- Must keep dust out of a fan's bearing well, and give a pale field for marking.
- Surface: the flat outlet side of the plastic motor base, 50 mm across, standing in the air stream.
- To be covered, measured from the axis: a round well of 12 mm radius, and three moulding dimples whose far edges are at 17.8 mm.
- The shaft's end turns 0.7 mm below the surface and must not be touched.
- Air at -10 to 70 °C, moving at 5 to 10 m/s.
- 100,000 a year.

A thin film that stays flat over an open well is enough here, so I use 0.2 mm self-adhesive polyester. It keeps its shape at 70 °C and spans the 24 mm well without support, 0.7 mm above the turning shaft.

The disc is 44 mm across. Its edge lies 4.2 mm outside the dimples, so there is an unbroken ring of adhesive round everything that has to be closed. It also stops 3 mm short of the base's edge, which allows for placing by hand and keeps the film from hanging out into the air stream, where it could lift.

It is a plain disc, cut with a steel-rule die, and needs no turning into position.

The part in CadQuery (millimetres):

```python
"""Label."""

import cadquery as cq

LABEL_D = 44
LABEL_T = 0.2

result = cq.Workplane("XY").circle(LABEL_D / 2).extrude(LABEL_T)
```
